Two elbow barrels on each robot arm end in an open bore, with wires and, in one of them, the back of a drive inside. Design the ring-shaped cover that closes the barrel and leaves a service opening. With 2,000 arms that makes 4,000 a year.

Datum: the barrel's flat end face, on its axis. The face is 105 mm across. The bore is 97 mm through a deck 7 mm thick. Behind the deck it widens to 98.6 mm all round, for 4 mm.

A bundle of wires 4 mm thick bends round inside with its middle 42.5 mm from the axis, 27 mm above the face, and reaches 36 mm high nearer the axis.

The opening takes a domed lid that we already have. Its rim is 64 mm across and sits 1.2 mm deep, and its tongues pass a 58 mm hole and catch 6 mm further in. The cover must go on and come off without visible screws. People may lean on it.

The deck's hidden ledge invites a snap fit, so the cover is one PC-ABS moulding with no screws.

Four tongues about 10 mm wide hang through the bore. Each is 1.2 mm thick at its root and has a barb that stands 0.5 mm past the bore. Going in, it bends by that much 7.5 mm from the root: 1.5 x 1.2 x 0.5 / 7.5² = 1.6% strain, which PC-ABS takes. The barb's back is a 45° ramp, so it draws the cover down on the face and lets go under a firm pull.

The shell is 2.2 mm thick and rises 42 mm, from 52 mm radius at the face to 35 mm at the top. It stays wide until well above the face, because the wires need the room there.

At the top a recess takes the lid's rim, and a 6 mm collar gives its tongues their edge. Core and cavity meet at that collar's foot, so the mould needs no slide there. Each tongue's barb overhangs by 0.6 mm and does need one, which pulls outward below the face.

The model, in build123d:

```python
"""Elbow cap. The grey ring that closes a barrel. It snaps into the barrel's bore, and takes a lid over the service opening."""

import math
from types import SimpleNamespace
from build123d import *

def outline(points):
    """Closed outline for the current sketch. A third number rounds that corner; a list of points is a smooth curve from the point before it."""
    with BuildLine() as line:
        here = points[0][:2]
        for step in [*points[1:], points[0]]:
            to = step[-1] if isinstance(step, list) else step[:2]
            if isinstance(step, list):
                Spline(here, *step)
            elif math.dist(here, to) > 1e-6:
                Line(here, to)
            here = to
    face = Face(line.wire())
    for x, y, r in (p for p in points if not isinstance(p, list) and len(p) == 3):
        face = face.fillet_2d(r, [face.vertices().sort_by_distance((x, y, 0))[0]])
    return face if face.normal_at().Z > 0 else -face


def spun(points):
    """Adds to the current part an outline of (radius, height), revolved about Z."""
    revolve(Plane.XZ * outline(points), Axis.Z)


DECK_T = 7
DECK_BORE = 97
CAP_WALL = 2.2
HOOK = SimpleNamespace(t=1.2, width=10, barb=0.5, land=0.4, play=0.1, nose=3)
LID = SimpleNamespace(r=32, rise=7, sunk=1.2, hole=29, collar=6)
ELBOW_CAP = SimpleNamespace(curve=((52, 0), (50, 18), (44.5, 32), (35, 42)), bore=DECK_BORE / 2, grip=DECK_T)


def hooks(bore, grip, root):
    """Four tongues that hang from z = 0 through a bore and catch behind it with a ramp of 45 degrees; root: the outline that ties them to the wall above."""
    out, h = bore - HOOK.play, HOOK
    with BuildPart() as tongues:
        spun([*root, (out, 0), (out, h.play - grip), (bore + h.barb, -grip - h.barb), (bore + h.barb, -grip - h.barb - h.land), (out - 0.4, -grip - h.nose), (out - h.t + 0.2, -grip - h.nose), (out - h.t, 0)])
        with BuildSketch(Plane.XY.offset(30)):
            Rectangle(4 * bore, h.width + 1)
            Rectangle(h.width + 1, 4 * bore)
        extrude(amount=-45, taper=1, mode=Mode.INTERSECT)
    return tongues.part


def cap_profile(cap):
    (foot, _), *rise = cap.curve
    top = rise[-1][1]
    slope = [math.atan2(b[1] - a[1], a[0] - b[0]) for a, b in zip(cap.curve, cap.curve[2:])]
    inside = [(r - CAP_WALL * math.sin(s), z - CAP_WALL * math.cos(s)) for (r, z), s in zip(rise, slope)]
    under = top - LID.sunk - LID.collar
    return [(foot - CAP_WALL - 0.2, 0), (foot, 0), (foot - 0.05, LID.sunk), rise, (LID.r + 0.3, top), (LID.r + 0.2, top - LID.sunk), (LID.hole + 0.1, top - LID.sunk), (LID.hole, under), (LID.hole + 1.5, under),
            (LID.hole + 1.7, top - 3), (rise[-1][0] - 0.4, top - 3), [*inside[::-1], (foot - CAP_WALL - 0.2, 0)]]


cap = ELBOW_CAP

(foot, _), (r1, z1), (r2, z2), _ = cap.curve
inside = cap.bore - HOOK.play - HOOK.t - 0.4
meet = z1 + (z2 - z1) * (r1 - CAP_WALL / 2 - inside) / (r1 - r2)
with BuildPart() as shell:
    spun(cap_profile(cap))
    add(hooks(cap.bore, cap.grip, [(inside, meet), (r1 - CAP_WALL / 2, z1), (foot - CAP_WALL / 2, 0)]))

result = shell.part
```
